- A drone's high-current arming socket sits in a 40 mm hole low on the nose. This part holds it from behind the skin.
- Skin: 1.05 mm formed plastic. Its inside is curved to a radius of about 80 mm across the nose and is flatter lengthwise.
- Socket: a round body 39.8 mm in diameter that reaches 24 mm in from the outer face, square to the skin at the hole's centre. Its flat bezel stays outside, but the skin curves away from under it, by about 3 mm at the sides.
- The plug is pushed in and pulled out by hand at every flight; allow 100 N either way.
- Rain can reach the outside. The collar must not stick out past the skin.
- 40 a year, one on each aircraft.

The skin alone offers the socket an edge 1 mm thick, which would flex and could work loose under a hand's pull. A glued ring behind it gives the socket a proper seat.

The ring is 52 mm outside and 40 mm inside, so 6 mm wide, and the socket slides in with 0.1 mm all round for glue. Its front follows the curved inside of the skin, less a 0.12 mm glue line; its back is flat. At 12 mm deep, measured from the outer face, 5 to 6 mm of ring remains at the edge where the skin curves away most. That is the upper edge; the lower one is about 1 mm thicker, and a plain ring would have nothing to show which way round it goes. So a notch in its back, 3 mm wide and 1 mm deep, marks the upper edge, and leaves 4 to 5 mm of ring there.

The ring meets the skin on about 870 mm2. A pull on the plug presses the two together. A push tries to part them, as the bezel finds hardly any skin to rest on, but 100 N puts only 0.12 MPa into the glue.

That curved front would need a special setup on a mill. Sintered nylon gives it directly, in the small numbers wanted. The bore can come out a few tenths of a millimetre small, and is then sanded until the socket slides in.

CAD program (FreeCAD, mm):

```python
"""Arming collar."""

import math
import FreeCAD as App
import Part
from FreeCAD import Vector

BOND = 0.12  # glue line between a skin and what it covers
DRAFT = 1.5
POD = [(-904, 4, 319, 323, 327, 0.5, 0.5, 0.35),
       (-890, 27, 308, 323, 351, 0.48, 0.48, 0.35),
       (-865, 57, 293, 324, 388, 0.5, 0.5, 0.3),
       (-820, 92, 272, 326, 430, 0.54, 0.52, 0.22),
       (-750, 121, 256, 329, 471, 0.6, 0.55, 0.12),
       (-650, 140, 251, 333, 497, 0.66, 0.57, 0.02),
       (-520, 150, 256, 338, 499, 0.74, 0.6, 0),
       (-370, 151, 265, 350, 474, 0.82, 0.62, 0),
       (-220, 151, 268, 368, 458, 0.88, 0.6, 0),
       (0, 150, 268, 396, 454, 0.91, 0.6, 0),
       (180, 148, 268, 402, 447, 0.91, 0.55, 0),
       (300, 127, 268, 390, 440, 0.85, 0.53, 0),
       (390, 88, 270, 358, 430, 0.7, 0.55, 0),
       (400, 82, 271, 356, 428, 0.68, 0.55, 0)]
POD_WALL = 1.05
ARMING_AT = (86, -788)
ARMING_D = 40
ARMING_COLLAR = (52, 12)
COLLAR_NOTCH = (3, 1)  # wide and deep; it marks the upper edge


def cos(degrees):
    return math.cos(math.radians(degrees))


def tan(degrees):
    return math.tan(math.radians(degrees))


def steps(start, end, count):
    return [start + (end - start) * k / (count - 1) for k in range(count)]


def row_at(rows, s):
    """A row between the given ones, on curves that pass through them and never overshoot."""
    k = min(max(sum(r[0] <= s for r in rows) - 1, 0), len(rows) - 2)
    rate = lambda i: [(v - u) / (rows[i + 1][0] - rows[i][0]) for u, v in zip(rows[i], rows[i + 1])]
    slope = lambda i: [2 * p * q / (p + q) if p * q > 0 else 0 for p, q in zip(rate(max(i - 1, 0)), rate(min(i, len(rows) - 2)))]
    h = rows[k + 1][0] - rows[k][0]
    t = (s - rows[k][0]) / h
    return [(1 + 2 * t) * (1 - t) ** 2 * a + t * (1 - t) ** 2 * h * p + t * t * (3 - 2 * t) * b + t * t * (t - 1) * h * q
            for a, b, p, q in zip(rows[k], rows[k + 1], slope(k), slope(k + 1))]


def hull_row(rows, y, wall):
    """The row at y, a wall further in."""
    row, ahead = row_at(rows, y), row_at(rows, y + 0.01)
    for i, way in ((1, -1), (2, 1), (4, -1)):
        row[i] += way * wall * math.hypot(1, (ahead[i] - row[i]) / 0.01)
    return row


def quarter(row, upper, keel):
    """Poles (x, z) of a quarter of a hull's section, from its widest line to its crown or keel."""
    _, w, low, mid, high, k_low, k_high, chine = row
    z, k = (high, k_high) if upper else (low, k_low)
    h = z - mid
    return [(w, mid), (w - chine * k * min(abs(h), 1.2 * w), mid + k * h), (k * w, z - math.copysign(k * w * tan(keel), h)), (0, z)]


def on_quarter(poles, known, value):
    """The point of a quarter whose x (known = 0) or z (known = 1) has that value."""
    point = lambda t: [sum(p[i] * b for p, b in zip(poles, ((1 - t) ** 3, 3 * t * (1 - t) ** 2, 3 * t * t * (1 - t), t ** 3))) for i in (0, 1)]
    low, high, rising = 0, 1, poles[3][known] > poles[0][known]
    for _ in range(30):
        t = (low + high) / 2
        low, high = (t, high) if (point(t)[known] < value) == rising else (low, t)
    return point(t)


def hull_edges(row, keel, y):
    """The four quarters of a section, head to tail around it."""
    edges = []
    for upper, side, way in ((True, 1, 1), (True, -1, -1), (False, -1, 1), (False, 1, -1)):
        curve = Part.BezierCurve()
        curve.setPoles([Vector(side * x, y, z) for x, z in quarter(row, upper, keel)[::way]])
        edges.append(curve.toShape())
    return edges


def hull(rows, wall, keel, start, end, count):
    """A smooth body along y, or with a wall the room inside it. Its sections crowd toward the ends."""
    spots = [start + (end - start) * (0.12 * f + 0.44 * (1 - cos(180 * f))) for f in steps(0, 1, count)]
    wires = [Part.Wire(hull_edges(hull_row(rows, y, wall), keel, y)) for y in spots]
    return Part.makeLoft(wires, True, False, False, 8)


def pod_body(wall):
    return hull(POD, wall, DRAFT, start=POD[0][0] + 4 * wall, end=POD[-1][0], count=40)


def pod_height(x, y, upper=True, wall=0):
    return on_quarter(quarter(hull_row(POD, y, wall), upper, DRAFT), 0, abs(x))[1]


def belly_seat(x, y):
    """A seat on the belly of the pod: Z points out of the skin."""
    at = lambda x, y: Vector(x, y, pod_height(x, y, False))
    across, aft = at(x + 0.5, y) - at(x - 0.5, y), at(x, y + 0.5) - at(x, y - 0.5)
    across.normalize()
    out = aft.cross(across)
    out.normalize()
    return App.Placement(at(x, y) + out * 0.03, App.Rotation(across, out.cross(across), out, "ZXY"))


seat = belly_seat(*ARMING_AT)
size = ARMING_COLLAR
hole = ARMING_D

base = Vector(0, 0, -size[1])
ring = Part.makeCylinder(size[0] / 2, size[1], base)
ring = ring.cut(Part.makeCylinder(hole / 2, size[1], base))

room = pod_body(POD_WALL + BOND)
room.Placement = seat.inverse()
ring = ring.common(room)

# X points up along the skin
notch = Part.makeBox(size[0], COLLAR_NOTCH[0], 2 * COLLAR_NOTCH[1],
                     Vector(0, -COLLAR_NOTCH[0] / 2, -size[1] - COLLAR_NOTCH[1]))
ring = ring.cut(notch)

result = ring
Part.show(result)
```
